An air temperature and humidity probe on a rover's mast sits in a stack of spaced plates that keep sun and rain off and let the wind through. You have the lowest plate, which also carries the probe. 100 a year.

Datum: the stack's axis and this plate's lower edge, z = 0. The next plate, 36.6 mm across, starts at z 7.5 and rests on this one. Two M2.5 cap screws at x ±7.5 come up from below and draw the whole stack together.

The probe stands upright on the axis. It has an M6 thread, a 7.6 mm collar above the plate, and a nut below, 10 across flats. A sensor lead of 1.2 mm passes down at y 9. The mast's surface is 19.6 mm from the axis. The probe weighs 2 g, and the stack hangs from an arm higher up.

White PA12, printed from powder, reflects the sun and conducts little heat to the probe. A hundred thin plates with posts do not repay a mould.

The plate is a shallow dish turned upside down, 38.4 mm across, which leaves 0.4 mm to the mast. It is 3.5 mm high with a 1.6 mm skin. Its rim points down, so rain drips off the edge and does not creep inward, and the top edge is rounded at 1 mm.

Two 4.6 mm posts rise to z 7.5 and carry the next plate. They leave a 4 mm slot for the wind. Their 2.7 mm bores take the stack's screws. Under the plate the posts are left off, so screw heads and probe nut bear on the flat roof of the dish and are partly sheltered by its rim. The nut goes on before the screws, and two of its flats must face them: the 4.5 mm heads then clear it by 0.25 mm, while a corner would stand 0.5 mm in their way. Hold the nut so, and tighten by turning the probe.

The middle hole is 6.2 mm, close round the probe's thread, and the lead has a 2.4 mm hole.

CAD program (FreeCAD, mm):

```python
"""Shield plate A."""

import FreeCAD as App
import Part
from FreeCAD import Vector

SIDES = (-1, 1)
M25_CLEAR = 2.9
PLATE_PITCH, PLATE_H, PLATE_D = 7.5, 3.5, 38.4
PLATE_SKIN = 1.6
POST_D = 4.6
POST_PITCH = 15
PROBE_D = 6
LIGHT_LEAD = (0, 9)


def rod(d, z0, z1, at=(0, 0)):
    return Part.makeCylinder(d / 2, z1 - z0, Vector(at[0], at[1], z0))


def level(shape, z):
    """The edges that lie at one height."""
    return [e for e in shape.Edges if abs(e.BoundBox.ZMin - z) + abs(e.BoundBox.ZMax - z) < 1e-3]


SHIELD_POSTS = [(side * POST_PITCH / 2, 0) for side in SIDES]

roof = PLATE_H - PLATE_SKIN
top = PLATE_PITCH

plate = rod(PLATE_D, 0, PLATE_H)
plate = plate.makeFillet(1, level(plate, PLATE_H))
plate = plate.cut(rod(PLATE_D - 2 * PLATE_SKIN, 0, roof))
plate = plate.multiFuse([rod(POST_D, roof, top, at) for at in SHIELD_POSTS]).removeSplitter()
for at in SHIELD_POSTS:
    plate = plate.cut(rod(M25_CLEAR - 0.2, 0, top, at))
plate = plate.cut(rod(PROBE_D + 0.2, 0, PLATE_H))
plate = plate.cut(rod(2.4, 0, PLATE_H, LIGHT_LEAD))

result = plate.removeSplitter()
Part.show(result)
```
